The aileron servo sits in a bay in the wing's flat underside, and its arm hangs out below. On a belly landing the wing can lean onto the ground just there. Close the bay and keep the arm from being hit.

Datum: the point on the underside directly below the servo's output, in the plane of its arm. The bay runs from 4 mm inboard to 33.5 outboard and from 10.5 ahead to 22 aft. A lead channel, 27.5 to 33.5 outboard, goes on to 20.5 ahead. The arm is 1.4 mm thick and swings 35 degrees fore and aft. Its eye hangs 6.7 mm down and carries a 4 mm clevis whose rod runs aft.

The servo's frame, flush with the underside, offers two holes for 1.7 mm tapping screws 19.5 mm outboard, at 7.5 ahead and 19 aft. The foam round it can't hold screws. Landing load: 20 N, from below or sideways. Forty a year.

One piece can be both lid and skid. The lid is 41 x 58 mm and 1.8 mm thick, which covers the bay and the lead channel. It has two 2 mm holes over the servo frame and a 4 x 20 mm slot that lets the arm swing.

The skid is a 3 mm blade along the line of flight, 14 mm outboard of the arm, so it clears the clevis and the screw heads. It reaches nearly 22 mm below the wing. The clevis hangs less than 9 mm down, so about 13 mm is left for grass and stones. The blade's lower corners are rounded to 9 mm to slide.

Sideways, 20 N at its edge bends the blade's 55 mm root: 20 x 20 / (55 x 3² / 6) = 5 MPa. That is across the layers, because it prints flat side down with the skid up, and ASA stands it.

CAD program (FreeCAD, mm):

```python
"""Left skid cover. x runs outboard, y aft and z up; the brief's datum is at x = 203, y = 55.5, z = -4."""

import FreeCAD as App
import Part
from FreeCAD import Vector

FLAT_Z = -4
AILERON_X = 203
SERVO_L = 20
SERVO_W = 8.5
SERVO_MID = (SERVO_W - SERVO_L) / 2
ARM_Z = 12.5
AILERON_SERVO = (55.5, 0.3)
CRIB_SCREWS = 26.4
CRIB_SCREW_Z = -7
COVER_X, COVER_Y, COVER_T = (197, 238), (31, 89), 1.8
WING_SKID_X, WING_SKID_T, WING_SKID = 217, 3, [(32, -5), (34, -20), (45, -26), (72, -23), (88, -5)]


def about(middle, size):
    return middle - size / 2, middle + size / 2


CRIB_X, CRIB_Y = AILERON_X + ARM_Z, AILERON_SERVO[0] - SERVO_MID
COVER_SCREWS = [(CRIB_X - CRIB_SCREW_Z, y) for y in about(CRIB_Y, CRIB_SCREWS)]


def make_slot(x, y, z, length, width, height):
    """A slot along y, centred on x and y, rising from z."""
    r = width / 2
    y0, y1 = about(y, length - width)
    a, b = Vector(x - r, y0, z), Vector(x + r, y0, z)
    c, d = Vector(x + r, y1, z), Vector(x - r, y1, z)
    wire = Part.Wire([
        Part.Arc(a, Vector(x, y0 - r, z), b).toShape(),
        Part.LineSegment(b, c).toShape(),
        Part.Arc(c, Vector(x, y1 + r, z), d).toShape(),
        Part.LineSegment(d, a).toShape(),
    ])
    return Part.Face(wire).extrude(Vector(0, 0, height))


def make_left_servo_cover():
    bottom = FLAT_Z - COVER_T
    cover = Part.makeBox(COVER_X[1] - COVER_X[0], COVER_Y[1] - COVER_Y[0], COVER_T,
                         Vector(COVER_X[0], COVER_Y[0], bottom))
    cover = cover.makeFillet(10, [e for e in cover.Edges if abs(e.Length - COVER_T) < 1e-6])

    points = [Vector(WING_SKID_X - WING_SKID_T / 2, y, z) for y, z in WING_SKID]
    skid = Part.Face(Part.makePolygon(points + points[:1])).extrude(Vector(WING_SKID_T, 0, 0))
    # the three lowest corners, on the edges that run across the skid
    corners = [e for e in skid.Edges
               if abs(e.CenterOfMass.x - WING_SKID_X) < 1e-6 and e.CenterOfMass.z < -19]
    skid = skid.makeFillet(9, corners)
    cover = cover.fuse(skid).removeSplitter()

    holes = [make_slot(AILERON_X, AILERON_SERVO[0], bottom, 20, 4, COVER_T)]
    holes += [Part.makeCylinder(1, COVER_T, Vector(x, y, bottom)) for x, y in COVER_SCREWS]
    return cover.cut(holes).removeSplitter()


result = make_left_servo_cover()
Part.show(result)
```
